This block holds the thrust bearings of a 7,562 N electric actuator between its square body and a rear flange; 400 are needed a year. From the body's rear face as datum, the body offers a 38 mm seat 3.5 mm deep and four M5 threads on a 39 mm square, while the flange's face lies 61 mm behind, with a 40 mm pilot reaching 4 mm forward onto a 0.3 mm shim and two bearings of 17 x 40 x 12 mm, and with long M5 screws that run forward to the body. A 19 mm screw shoulder and, just ahead of the bearings, a 25 mm collar 4 mm thick turn inside; pull arrives through the front outer ring, a retracting nut may press its 25 to 32 mm end ring at full thrust against a stop 3 mm ahead of the datum, and old grease must be able to leave.

The thrust passes through short, thick sections, so aluminium 6061 is enough, milled and bored from bar to 52 mm square.

From the rear, a 40 mm bore 28.3 mm deep takes pilot, shim and both bearings. It ends at a shoulder that steps down to 34 mm. Inside the bearing's broken edge, 39 mm across, the contact is 287 mm², so full pull presses on it with 26 MPa. The 34 mm bore runs on for 6 mm, which clears the collar with 2 mm ahead of it.

Further forward the bore is only 21 mm, 1 mm clear of the screw's shoulder all round. The solid metal left there forms a 37.96 mm pilot, 3 mm long, whose end is the nut's stop: 313 mm² of contact, or 24 MPa.

Four 5.5 mm holes pass the long screws. Two M8 ports, one below and one at the side, let old grease out 12 mm behind the front face.

The part in build123d (millimetres):

```python
"""Bearing housing A."""

import math
from build123d import *

STROKE = 152  # built to order, up to 610, 914, 1219 and 1524: body, tube and screw grow with it
OVERRUN = 5  # free travel from each end of the stroke to its buffer: a limit switch stops the rod from 250 mm/s in half of it
PARKED = 1  # the rod is delivered this far off the retracted buffer
TRAVEL = STROKE + 2 * OVERRUN  # from buffer to buffer
EDGE = 0.5  # broken edges and lead-ins
SPIGOT = 3  # length of the pilots that centre head and bearing housing on the body
PILOT_PLAY = 0.04  # off the diameter of a pilot
LAND_STEP = 1  # the body's faces lie this far below its corner lobes
SLOT_DEPTH = 3.5
SLEEVE_LIP, SLEEVE_ROOM = 2, 1  # the nose sleeves lie between a lip and the wiper's case, with room to grow
SCREW_WAY, COLLAR_ROOM = 2, 2  # on the diameter, round the screw's shoulder and round the nut; ahead of the taper sleeve's collar
CLAMP_SPIGOT = 4  # of the adapter flange, on the bearings' outer rings
TAPER = 1 / 20  # of the screw's seat in its sleeve, on the diameter: it centres the screw, whose shoulder bears the thrust
SEAL_LEAD_ANGLE = 20  # of the spacer's end, which the shaft seal's lip rides over, DIN 3760
SLEEVE_NOSE = 4
LOCK_WASHER_T = 1  # DIN 988
PAD_PROUD, PAD_PLAY = 1, 0.05  # from the carrier's flats to the body; play a side
SHIM_T = 0.4  # leaves of 0.05 and 0.13, from none to 0.8, to suit the gauged bore of the body
PAD_RIM = 2.5
POCKET_PLAY, SHIM_PLAY = 0.2, 0.5  # pads and shims lift out by hand; grease holds them until the body's wall keeps them in
BUMPER_SQUEEZE = 2  # then the roller nut's back meets the housing, which bears the full thrust
TIP_SUNK, TIP_END = BUMPER_SQUEEZE + 1, 1.5  # the screw's tip: below the bumper's rim, and beyond its circlip
NIPPLE_SINK = 0.6
PURGE_D, PURGE_AT = 8, 12  # purge ports of the bearing housing, below and on the far side, behind the nut's room
FLANGE_TURN = 22  # of the screws in the round flange of A, degrees
BLOCK_L = 47
BODY_PLATE_T = 13  # B only: joins the body to its wider bearing housing
CAP = {3: (0.5, 2.5, 3.4, 5.5, 6.5, 2.5), 4: (0.7, 3.3, 4.5, 7, 7.6, 3), 5: (0.8, 4.2, 5.5, 8.5, 9.2, 4), 6: (1, 5, 6.6, 10, 10.8, 5),
       8: (1.25, 6.8, 9, 13, 14, 6), 10: (1.5, 8.5, 11, 16, 17.5, 8), 12: (1.75, 10.2, 13.5, 18, 19.5, 10)}
SET_SCREW = {2.5: (0.45, 2.05, 1.3), 3: (0.5, 2.5, 1.5), 4: (0.7, 3.3, 2), 5: (0.8, 4.2, 2.5), 6: (1, 5, 3), 8: (1.25, 6.8, 4)}  # ISO 4026: pitch, tap drill, socket
PLUG = {8: (1, 8, 4), 10: (1, 8, 5), 18: (1.5, 10, 8)}  # DIN 906: pitch, length, hexagon socket
WASHER = {6: (6.4, 12, 1.6), 8: (8.4, 16, 1.6), 12: (13, 24, 2.5), 16: (17, 30, 3)}  # ISO 7089: bore, outside, thickness
CIRCLIP = {6: (5.7, 0.7, 1.3, 2.7, 1.2, 1.5), 8: (7.6, 0.8, 1.5, 3.2, 1.2, 1.8), 12: (11.5, 1, 1.8, 3.3, 1.7, 3.3), 16: (15.2, 1, 2.2, 3.7, 1.7, 3.3)}
SIZES = dict(  # A, B, C, D
    thrust=(7562, 18500, 34999, 58001),  # N, at peak: under 0.55 of the dynamic and 0.4 of the static ratings of screw and bearings
    kilograms=(3.5, 6.5, 14, 26),
    x=(0, 160, 340, 566),  # the units lie side by side, their front faces in line
    # front head
    head_w=(52, 66, 94, 116),
    head_r=(3, 4, 4, 12),
    head_l=(34, 47, 65, 88),
    groove_l=(34, 47, 20, 20),  # switch entries: right through on A and B
    port_pitch=(39, 52, 76, 89),  # the four screws at each end of the body
    port_screw=(5, 6, 8, 12),
    head_screw_l=(40, 55, 75, 100),
    mount_rise=(23, 30, 50, 50),  # mounting holes: port_pitch across, this high
    mount_screw=(4, 6, 8, 12),
    mount_dowel=(0, 0, 8, 12),  # above and below the rod
    wiper_d=(37, 40, 52, 65),
    wiper_w=(4, 4, 4, 5),
    wiper_sunk=(1.5, 0, 0, 2.5),  # below the head's face, so that its lip stays on the ground tube when the bumper is fully squeezed
    sleeve_d=(34, 36, 49, 62),
    # body
    body_w=(50, 64, 92, 114),
    body_r=(5, 6, 9, 13),
    body_dead=(87, 102, 133, 138),  # its length, less the stroke
    land_w=(28, 36, 60, 64),
    bore_w=(37, 49, 75, 92),  # square bore for the guide pads
    boss_d=(10, 12, 16, 22),  # round the screw ports
    body_screw_l=(75, 110, 130, 140),
    # bearing housing and adapter flange
    housing_w=(52, 82, 94, 116),
    housing_r=(3, 5, 6, 12),
    housing_l=(61, 77, 98, 108),
    housing_bore=(34, 52, 62, 86),  # ahead of the bearings' shoulder
    nut_room=(0, 0, 6, 16),  # the retracted nut reaches this far into the housing's pilot
    adapter_t=(10, 10, 17, 21),
    flange_pitch=(70, 69, 97, 126),  # bolt circle on A, square on the others
    flange_screw=(4, 6, 5, 10),
    flange_screw_l=(12, 120, 25, 40),
    # coupling housing and motor plate
    case_w=(84, 82, 108, 143),  # on A, the diameter of the round flanges
    case_r=(0, 5, 5, 9),
    case_l=(40, 70, 92, 102),  # on A, flange and neck
    case_bore=(44, 58, 80, 100),
    dowel=((3, 10), (4, 12), (5, 16), (6, 20)),
    plate_circle=(70, 69, 94, 128),  # dowels, and the motor plate's screws
    plate_screw=(0, 5, 6, 8),
    plate_screw_l=(0, 30, 30, 35),
    plate_w=(90, 89, 114, 148),
    plate_r=(5, 3, 3, 3),
    plate_t=(BLOCK_L, 28, 30, 33),
    recess=(None, (36, 15), (42, 19), None),  # round the access plugs: width, length
    access_plug=(10, 8, 10, 18),  # on A in the far side
    access_at=(25, 7, 10, 14),  # behind the front face of the motor plate or block
    # A takes the 80 mm servo frame (shaft 19 x 35, holes 6, as the Panasonic MSMF082), B IEC 60072 FF100 (19 x 40), C IEC 60072 FF130 (24 x 50),
    # and D the 130 mm servo frame (28 x 55, spigot 6 high, holes 9, as the Mitsubishi HG-JR503)
    motor_circle=(90, 100, 130, 145),
    motor_pilot=(70, 80, 110, 110),
    motor_pilot_depth=(3.5, 3.5, 4, 7),
    motor_screw=(5, 6, 8, 8),
    motor_screw_l=(20, 20, 25, 30),
    motor_screw_out=(1, 6, 8, 12),  # the screws stand off by the motor's flange; those of A are run in for delivery
    motor_shaft=(19, 19, 24, 28),
    # thrust tube and rod end
    tube_d=(30, 32, 45, 57),
    tube_out=(2.5, 3.5, 7, 1.5),  # ahead of the head, retracted
    tube_bore=(20, 22, 33, 43),
    tube_thread=((26, 1.5, 13), (28, 1.5, 16), (42, 1.5, 22), (52, 2, 24)),  # diameter, pitch, length
    shank_thread=((22, 1.5, 16), (24, 1.5, 20), (36, 1.5, 28), (48, 2, 34)),  # rod end in the tube
    rod_end_l=(10, 10, 11, 16),
    rod_flats=(26, 27, 38, 54),
    rod_thread=((10, 1.25, 14), (12, 1.25, 18), (20, 1.5, 24), (33, 2, 34)),  # for the customer's clevis, eye or stud
    grease_r=(7.5, 8.6, 12.8, 19.5),  # the drilling from the nipple back into the tube
    grease_plug=((2.5, 3), (2.5, 3), (3, 3), (4, 4)),  # the set screw that closes it at the face
    cushion=(2, 4, 5, 6),  # cord of the O-ring that ends the travel
    cushion_seat=((35, 1.5), (42, 3), (58, 4), (72, 4.5)),  # its recess in the head: squeezed a quarter, it lets the carrier meet the head
    cushion_bore=(29, 31, 43, 55),  # it is stretched over the tube
    # nut, carrier and screw
    carrier_d=(43, 59, 88, 102),
    pad=((22, 22), (32, 28), (46, 44), (46, 44)),  # width, length
    pad_land=(5, 7, 10, 10),  # along each side of a pad: these take the nut's torque, at under 2 MPa once run in
    pocket_depth=(2, 3, 3, 3),
    screw_d=(15, 20, 30, 36),
    lead=(4, 4, 5, 5),  # right hand, for top thrust: 200 and 250 mm/s at 3000 rpm; top speed takes a steep ball screw in its place
    screw_rating=((24, 42), (48, 80), (92, 178), (107, 200)),
    screw_shoulder=((19, 4), (26, 5), (34, 5), (44, 6)),  # in one piece with the screw: diameter, length
    screw_flats=((13, 10), (17, 12), (27, 14), (32, 16)),  # ahead of the nut's travel, to hold it against the lock nut: across, length
    nut_d=(34, 42, 62, 75),
    nut_l=(41, 55, 71, 82),
    nose_thread=((26, 1.5, 10), (35, 1.5, 12), (48, 1.5, 18), (60, 2, 20)),
    nut_screw=((4, 8), (6, 10), (8, 20), (8, 20)),  # locks the nut's nose in the carrier
    tip_d=(6, 8, 12, 16),
    bushing_l=(12, 14, 20, 25),
    bumper_l=(10, 12, 15, 18),
    # thrust bearings and coupling
    bearing_code=(7602017, 31305, 31306, 31309),  # on A 60 degree ball bearings, back to back; on the others taper rollers, face to face
    bearing=((17, 40, 12), (25, 62, 18.25), (30, 72, 20.75), (45, 100, 27.25)),
    ring_w=((12, 12), (17, 13), (19, 14), (25, 18)),  # inner ring, outer ring
    cup_bore=(None, 44.1, 51.8, 75.1),  # the small end of the outer raceway
    bearing_rating=((16.6, 20), (55, 115), (72, 150), (132, 285)),  # kN along the axis, dynamic and static, of one bearing
    collar=((25, 4), (34, 5), (40, 6), (57, 8)),  # of the taper sleeve: diameter, thickness
    bearing_shim_bore=(28, 50, 56, 80),
    # DIN 988 rings, gauged and made up at assembly so that the seated adapter flange presses the outer rings in by 0.02 to 0.05;
    # they also take up the taper roller bearings' oversize in width, ISO 492
    bearing_shim_t=(0.3, 1, 1, 1),
    seal=((25, 35, 7), (32, 47, 7), (40, 62, 7), (55, 80, 8)),
    seal_lead=(2.5, 2.8, 3.2, 3.7),  # off the diameter of the spacer's end, DIN 3760
    spacer_l=(10, 11, 12, 14),
    lock_thread=((12, 1), (15, 1), (20, 1), (30, 1.5)),
    lock_nut=((22, 8), (25, 8), (32, 10), (45, 12)),  # diameter, height
    lock_torque=(23, 55, 135, 330),  # N m: it clamps sleeve and inner rings with 10, 20, 37 and 61 kN, more than top thrust
    lock_washer_d=(18, 21, 28, 42),
    shaft_d=(10, 12, 17, 28),  # under the core of the lock nut, which passes over it
    key_l=(16, 25, 32, 32),
    coupling_d=(40, 55, 65, 80),
    hub_l=(25, 30, 35, 45),
    spider_t=(16, 18, 20, 24),
    hub_screw=((5, 12), (6, 16), (8, 20), (8, 25)),
    hub_screw_at=((14.5, 11), (21, 10.5), (24.5, 11), (29, 11)),  # off the axis, and from the hub's end
)


class Frame:
    """One column of SIZES, and the sizes and stations that follow from it."""

    def __init__(u, name):
        u.name, u.index = name, "ABCD".index(name)
        u.__dict__.update({key: row[u.index] for key, row in SIZES.items()})
        u.z = u.plate_w / 2  # each unit lies on its motor plate
        u.body_l = STROKE + u.body_dead
        u.seat_d = u.bore_w + 1
        u.slot_floor = u.body_w / 2 - LAND_STEP - SLOT_DEPTH
        u.sleeve_floor = u.head_l + SPIGOT - u.cushion_seat[1] - SLEEVE_LIP
        u.wiper_floor = u.wiper_sunk + u.wiper_w
        u.sleeve_l = math.floor(u.sleeve_floor - u.wiper_floor - SLEEVE_ROOM) / 2
        u.bearing_seat_l = CLAMP_SPIGOT + u.bearing_shim_t + 2 * u.bearing[2]
        u.ring_inset = u.bearing[2] - u.ring_w[0]  # of an inner ring's outer face, behind that of the outer ring
        u.collar_room_l = u.bearing_seat_l + u.collar[1] + COLLAR_ROOM
        u.screw_way = u.screw_shoulder[0] + SCREW_WAY
        u.nut_way = u.nut_d + SCREW_WAY
        u.purge_at = PURGE_AT + u.nut_room
        u.seal_seat_l = u.seal[2] + 1
        u.seal_lead_l = u.seal_lead / 2 / math.tan(math.radians(SEAL_LEAD_ANGLE))
        u.taper_l = u.collar[1] + 2 * u.ring_w[0] + SLEEVE_NOSE
        u.taper_small = u.lock_thread[0] + 0.3
        u.taper_large = u.taper_small + TAPER * u.taper_l
        u.carrier_flats = u.bore_w - 2 * PAD_PROUD
        u.pad_t = u.pocket_depth + PAD_PROUD - SHIM_T - PAD_PLAY
        u.pocket = (u.pad[0] + POCKET_PLAY, u.pad[1] + POCKET_PLAY)
        u.pad_at = PAD_RIM + u.pocket[1] / 2
        u.shim = (u.pad[0] - SHIM_PLAY, u.pad[1] - SHIM_PLAY)
        u.bumper_cup = (WASHER[u.tip_d][1] + 1, TIP_SUNK + TIP_END + CIRCLIP[u.tip_d][1] + WASHER[u.tip_d][2])
        u.grease_d = SET_SCREW[u.grease_plug[0]][1]
        u.grease_thread = u.grease_plug[1] + 2 * SET_SCREW[u.grease_plug[0]][0]
        u.nipple_seat = u.tube_d / 2 - NIPPLE_SINK
        u.plug_seat = (u.case_w if u.recess else u.plate_w) / 2
        # stations of the front faces
        u.s_body = u.head_l
        u.s_body_end = u.s_body + u.body_l
        u.s_housing = u.s_body_end + (BODY_PLATE_T if name == "B" else 0)
        u.s_adapter = u.s_housing + u.housing_l
        u.s_case = u.s_adapter + u.adapter_t
        u.s_plate = u.s_case + u.case_l
        u.s_motor = u.s_plate + u.plate_t
        u.s_carrier = u.head_l + SPIGOT - u.cushion_seat[1] + u.cushion + TRAVEL - PARKED
        u.s_nut = u.s_housing - SPIGOT + u.nut_room - BUMPER_SQUEEZE - PARKED - u.nut_l
        u.carrier_l = u.s_nut - u.s_carrier
        u.nut_screw_at = u.carrier_l - u.nose_thread[2] / 2
        u.s_rod_end = -u.tube_out - u.rod_end_l
        u.s_bumper = u.shank_thread[2] - u.tube_out + PARKED
        u.s_bushing = u.s_bumper + u.bumper_l
        u.s_tip = u.s_bumper + TIP_SUNK
        u.s_bearing = u.s_adapter - u.bearing_seat_l
        u.s_bearing_end = u.s_bearing + 2 * u.bearing[2]
        u.s_taper = u.s_bearing + u.ring_inset - u.collar[1]
        u.s_spacer = u.s_bearing_end - u.ring_inset
        u.s_seal = u.s_adapter - CLAMP_SPIGOT + u.seal_seat_l
        u.s_lock_nut = u.s_spacer + u.spacer_l + LOCK_WASHER_T
        u.s_coupling_end = u.s_plate + u.access_at + u.hub_screw_at[1]  # the motor hub's clamp screw lies under its plug
        u.s_spider = u.s_coupling_end - u.hub_l - u.spider_t
        u.s_hub = u.s_spider - u.hub_l
        u.s_key = u.s_hub + u.hub_l / 2
        u.tube_l = u.tube_out + u.s_carrier + u.tube_thread[2]
        # hole patterns
        u.ports = corners(u.port_pitch)
        u.mounts = corners(u.port_pitch, u.mount_rise)
        u.flange_holes = on_circle(u.flange_pitch, range(FLANGE_TURN, 360, 90)) if name == "A" else corners(u.flange_pitch)
        u.plate_holes = on_circle(u.plate_circle, (30, 150, 210, 330))
        u.dowel_holes = u.dowel_slot, u.dowel_hole = on_circle(u.plate_circle, (0, 180))
        u.motor_holes = on_circle(u.motor_circle, range(45, 360, 90))
        u.mount_dowels = on_circle(u.port_pitch, (90, 270))
        u.access_holes = [(-u.hub_screw_at[0], u.access_at), (0, u.access_at)]  # over the motor hub's clamp screw, and over its middle
        # how far the screws' heads lie in, and the depths of their threads
        u.flange_sink = sink(u.flange_screw) if name in "AC" else 0
        u.s_flange_screw = u.s_body_end if name == "B" else u.s_adapter + u.flange_sink
        u.s_body_screw = u.s_case - sink(u.port_screw)
        u.plate_sink = u.motor_pilot_depth + sink(u.plate_screw)
        u.port_thread = tap_depth(u.port_screw, max(u.head_screw_l + sink(u.port_screw) - u.head_l, u.body_screw_l + u.s_body_end - u.s_body_screw))
        u.flange_thread = tap_depth(u.flange_screw, u.s_flange_screw + u.flange_screw_l - u.s_case)
        u.plate_thread = u.plate_screw and tap_depth(u.plate_screw, u.plate_screw_l + u.plate_sink - u.plate_t)
        u.motor_thread = tap_depth(u.motor_screw, u.motor_screw_l - u.motor_screw_out)
        u.mount_thread = 2 * u.mount_screw
        u.dowel_depth = u.dowel[1] / 2 + 0.5
        u.adapter_hole = u.adapter_t + 1 if name == "A" else u.dowel_depth  # the round flange's dowel hole goes through


def corners(across, high=None):
    return [(x * across / 2, y * (high or across) / 2) for x, y in ((1, 1), (-1, 1), (-1, -1), (1, -1))]


def on_circle(d, angles):
    return [(d / 2 * math.cos(math.radians(a)), d / 2 * math.sin(math.radians(a))) for a in angles]


def sink(screw):
    """Depth of the counterbore for a cap screw."""
    return screw + 0.5


def tap_depth(screw, engaged):
    return math.ceil(engaged + 2 * CAP[screw][0])


UNITS = A, B, C, D = [Frame(name) for name in "ABCD"]
DOWN = (Align.CENTER, Align.CENTER, Align.MAX)
UP = (Align.CENTER, Align.CENTER, Align.MIN)


def rear(length):
    return Plane((0, 0, -length), x_dir=(1, 0, 0), z_dir=(0, 0, -1))


def top(height):
    """A face that looks up: x across, y back from the piece's front."""
    return Plane((0, height, 0), x_dir=(1, 0, 0), z_dir=(0, 1, 0))


def block(width, radius, length):
    """A square block, or with no radius a disc, with both end edges broken."""
    with BuildPart(mode=Mode.PRIVATE) as blank:
        with BuildSketch():
            RectangleRounded(width, width, radius) if radius else Circle(width / 2)
        extrude(amount=-length)
        ends = blank.edges().group_by(Axis.Z)
        chamfer(ends[0] + ends[-1], EDGE)
    add(blank.part)


def pilot(d, length):
    """A spigot with a lead-in, on the current locations."""
    Cylinder((d - PILOT_PLAY) / 2, length - EDGE, align=UP)
    with Locations((0, 0, length - EDGE)):
        Cone((d - PILOT_PLAY) / 2, (d - PILOT_PLAY) / 2 - EDGE, EDGE, align=UP)


def bore(d, depth):
    Cylinder(d / 2, depth, align=DOWN, mode=Mode.SUBTRACT)


def seat(d, depth):
    """A bore with a lead-in."""
    bore(d, depth)
    Cone(d / 2, d / 2 + EDGE, EDGE, align=DOWN, mode=Mode.SUBTRACT)


def counterbored(screw, length, depth):
    bore(CAP[screw][2], length)
    if depth:
        bore(CAP[screw][4], depth)


def plug_port(plug, depth):
    pitch, length, _ = PLUG[plug]
    bore(plug, length + 2 * pitch)
    bore(plug - pitch, depth)


def housing_screws(u):
    """The screws that pass through the bearing housing: size and places of each set."""
    return [(u.port_screw, u.ports)] + [(u.flange_screw, u.flange_holes)] * (u is B)


def purge_ports(u):
    return [Rot(0, 0, turn) * top(u.housing_w / 2).location * Pos(0, u.purge_at) for turn in (180, 270)]


u = A

with BuildPart() as housing:
    block(u.housing_w, u.housing_r, u.housing_l)
    pilot(u.seat_d, SPIGOT)
    if u.nut_room:
        with Locations((0, 0, SPIGOT)):
            bore(u.nut_way, u.nut_room)
    with Locations(rear(u.housing_l)):
        bore(u.screw_way, u.housing_l + SPIGOT)
        bore(u.housing_bore, u.collar_room_l)
        seat(u.bearing[1], u.bearing_seat_l)
    for screw, holes in housing_screws(u):
        with Locations(holes):
            counterbored(screw, u.housing_l, 0)
    with Locations(purge_ports(u)):
        plug_port(PURGE_D, u.housing_w / 2)

result = housing.part
```
